The tube of a gate ram guides the drive nut and stops it turning, carries the front cap, and holds two limit switches that the fitter can set from outside.

It is 522 mm long, with the rear face as zero. At the rear, M5 × 25 screws come through an 8 mm flange on a 38 mm square; at the front, M4 screws hold the cap on the same square and reach in 13 mm. A 38.8 mm pilot enters the rear by 4 mm and centres the tube. The nut's slider has a 4.4 mm wide slot on its left and right, from 19.3 to 23.5 mm off the axis, and brings 6.8 Nm. The switches are 4 mm round and 26 mm long, facing a magnet below the axis.

Keep within 60 mm square. The rod pumps air at every stroke, and rain gets at the outside. 4,000 a year.

Everything asked for runs lengthwise, so one extruded section in 6063 can hold it all. The tube is 52 mm square with 2 mm walls, sawn, tapped and drilled.

Corner ports of 3.3 mm are the tapping size for M4 at the front and are opened for M5 at the rear. A 1.7 mm slit joins each to the hollow, so the die needs no separate core there.

Ribs 4 mm wide stand left and right and fit the slider's slots with 0.2 mm each side. At 6.8 Nm each takes about 160 N. With a third rib above and the switch block below, they leave 39 mm across, which centres the pilot.

Two 4.2 mm slots open downward through 2.6 mm mouths, so a 4 mm switch slides along but can't drop out. Four 3 mm holes in the underside, two 69 mm from the rear and two 10 mm from the front, let air and water out.

The model, in CadQuery:

```python
"""Tube."""

import math
import cadquery as cq

DRAIN_D = 3
TUBE, TUBE_R, TUBE_WALL, TUBE_X, TUBE_END = 52, 10, 2, 181, 703
PORT_AT, PORT_D, PORT_MOUTH, PORT_FACE, PORT_THREAD, REAR_PORT_THREAD = 19, 3.3, 1.7, 14.5, 16, 19
RIB_W = 4
RIB_AT = 19.5
SLOT_Y, SLOT_Z, SLOT_D, SLOT_MOUTH, SLOT_WALL = 4, -23.1, 4.2, 2.6, 1.5  # C-slots for 4 mm cylinder switches
TUBE_DRAINS_X, TUBE_DRAIN_Y = (250, 693), 11  # counted from the ram's rear pivot, like TUBE_X and TUBE_END; they vent and drain the gutters beside the slots, one pair under the ram's cover, which hides the rear 110 mm of the tube, and one behind the cap
TUBE_IN = TUBE / 2 - TUBE_WALL
PORTS = [(a * PORT_AT, b * PORT_AT) for a in (-1, 1) for b in (-1, 1)]
TUBE_DRAINS = [(side * TUBE_DRAIN_Y, x - TUBE_X) for x in TUBE_DRAINS_X for side in (-1, 1)]
BASE = (True, True, False)


def slope(degrees):
    return math.tan(math.radians(degrees))


def turned(outline):
    """The solid of revolution about Z with this outline of (diameter, z) corners."""
    return (
        cq.Workplane("XZ")
        .polyline([(d / 2, z) for d, z in outline])
        .close()
        .revolve(360, (0, 0), (0, 1))
    )


def tapped(d, pitch, thread, drilled):
    """A blind tapped hole that runs from the origin along +Z."""
    core = round(d - pitch, 1)
    return turned([(0, -1), (d, -1), (d, thread), (core, thread), (core, drilled), (0, drilled + core / 2 * slope(31))])


def profile(length):
    """Four screw ports, two guide ribs, a rib under the roof for the pilot, and two switch slots that open downward."""
    corners = (
        cq.Workplane()
        .rarray(2 * PORT_FACE + TUBE, 2 * PORT_FACE + TUBE, 2, 2)
        .box(TUBE, TUBE, length, centered=BASE)
        .edges("|Z")
        .fillet(PORT_AT - PORT_FACE)
    )
    port_r = PORT_AT * math.sqrt(2)
    ports = cq.Workplane().pushPoints(PORTS).circle(PORT_D / 2).extrude(length)
    mouths = cq.Workplane().polarArray(port_r - 4, 45, 360, 4).rect(8, PORT_MOUTH).extrude(length)
    ribs = (
        cq.Workplane()
        .polarArray(RIB_AT + 5, 0, 180, 3)
        .box(10, RIB_W, length, centered=BASE)
        .edges("|Z")
        .fillet(0.6)
    )
    slot_rib = (
        cq.Workplane()
        .box(2 * (SLOT_Y + SLOT_WALL) + SLOT_D, 10, length, centered=BASE)
        .edges("|Z")
        .fillet(SLOT_D / 2 + SLOT_WALL)
        .translate((0, -RIB_AT - 5, 0))
    )
    hollow = (
        cq.Workplane()
        .box(2 * TUBE_IN, 2 * TUBE_IN, length, centered=BASE)
        .cut(corners)
        .union(ports)
        .union(mouths)
        .cut(ribs)
        .cut(slot_rib)
    )
    slots = cq.Workplane().pushPoints([(-SLOT_Y, SLOT_Z), (SLOT_Y, SLOT_Z)]).circle(SLOT_D / 2).extrude(length)
    slot_mouths = (
        cq.Workplane()
        .pushPoints([(-SLOT_Y, SLOT_Z - SLOT_D / 2), (SLOT_Y, SLOT_Z - SLOT_D / 2)])
        .rect(SLOT_MOUTH, SLOT_D)
        .extrude(length)
    )
    return (
        cq.Workplane()
        .box(TUBE, TUBE, length, centered=BASE)
        .edges("|Z")
        .fillet(TUBE_R)
        .cut(hollow)
        .cut(slots)
        .cut(slot_mouths)
    )


tube = profile(TUBE_END - TUBE_X)

front_ports = (
    cq.Workplane(origin=(0, 0, TUBE_END - TUBE_X))
    .pushPoints(PORTS)
    .circle(4 / 2)  # M4
    .extrude(-PORT_THREAD)
)
tube = tube.cut(front_ports)

rear_port = tapped(5, 0.8, REAR_PORT_THREAD, REAR_PORT_THREAD + 4)
for x, y in PORTS:
    tube = tube.cut(rear_port.translate((x, y, 0)))

drains = (
    cq.Workplane("XZ", origin=(0, -TUBE / 2, 0))
    .pushPoints(TUBE_DRAINS)
    .circle(DRAIN_D / 2)
    .extrude(-2 * TUBE_WALL)
)
result = tube.cut(drains)
```
